The two halves of a dredging auger push sediment toward a gearbox in the middle. In front of the pump's intake, paddles must throw it at two screens and keep their holes open. Each half has two paddles, so we need 160 a year.

Measure along the auger's axis from the machine's middle. The auger's tube, 127 mm across, begins at 101. The screen lies at a radius of 123 mm, and its holes reach from 55 to 155. The gearbox fills the space up to 52 at any radius. Its cover has a radius of 78 mm as far as 62, and is slimmer after that.

Design for a stone that jams at the worst corner of one paddle while the auger stalls at 280 N m. The slurry is abrasive.

The holes begin 46 mm before the tube does, so the paddle is an L: a root on the tube from 101 to 156, and an arm that reaches back to 55 over the gearbox's cover. It is laser cut from S355 and welded on.

The arm's inner edge is at a radius of 82 mm, 4 mm over the cover, and its end stands 3 mm from the gearbox. The tip runs at 119 mm, 4 mm from the screen, and covers every hole.

The worst corner is the inner one at the arm's end, at a radius of 82 mm, where a stone takes 280 / 0.082 = 3.41 kN. At the root, 55 mm long, this bends the plate with a lever of 18.5 mm and twists it with one of 73.5 mm. In 10 mm plate that is 69 MPa of bending and about 155 MPa of shear, or 277 MPa together, which S355 bears. At the tip's corner a stone takes only 2.35 kN, which makes 235 MPa. The slurry wears the plate: at 9 mm the worst corner makes about 337 MPa, so a paddle worn thinner than that must be replaced. The outer corners are rounded to 3 mm, and the inner corner of the L to 6 mm.

CAD program (build123d, mm):

```python
"""Auger paddle."""

import math
from build123d import *

AUGER_TUBE = 127
AUGER_YS = (101, 248)
PADDLE_YS, PADDLE_RS, PADDLE_T = (55, 156), (82, 119), 10  # they reach over the gearbox's covers and wipe every hole of the screens


def outline(*corners, bevel=False):
    """A face through corners (x, y) or (x, y, size); the size is a radius, or with bevel a chamfer."""
    points, edges, ends = [Vector(*c[:2]) for c in corners], [], []
    for k, (corner, here) in enumerate(zip(corners, points)):
        back, on = (points[k - 1] - here).normalized(), (points[(k + 1) % len(points)] - here).normalized()
        size, half = corner[2] if len(corner) > 2 else 0, math.radians(back.get_angle(on)) / 2
        reach = size if bevel else size / math.tan(half)
        ends.append((here + back * reach, here + on * reach))
        if size:
            crown = here + (back + on).normalized() * (size / math.sin(half) - size)
            edges.append(Edge.make_line(*ends[-1]) if bevel else Edge.make_three_point_arc(ends[-1][0], crown, ends[-1][1]))
    edges += [Edge.make_line(a[1], b[0]) for a, b in zip(ends, ends[1:] + ends[:1]) if (a[1] - b[0]).length > 1e-5]
    face = Face(Wire.combine(edges, 1e-4)[0])
    return face if face.normal_at().Z > 0 else -face


(near, far), (inner, tip), root = PADDLE_YS, PADDLE_RS, AUGER_TUBE / 2
with BuildPart() as paddle:
    with BuildSketch(Plane.XZ):
        add(outline((root, AUGER_YS[0]), (inner, AUGER_YS[0], 6), (inner, near, 3), (tip, near, 3), (tip, far, 3), (root, far)))
    extrude(amount=PADDLE_T / 2, both=True)

result = paddle.part
```
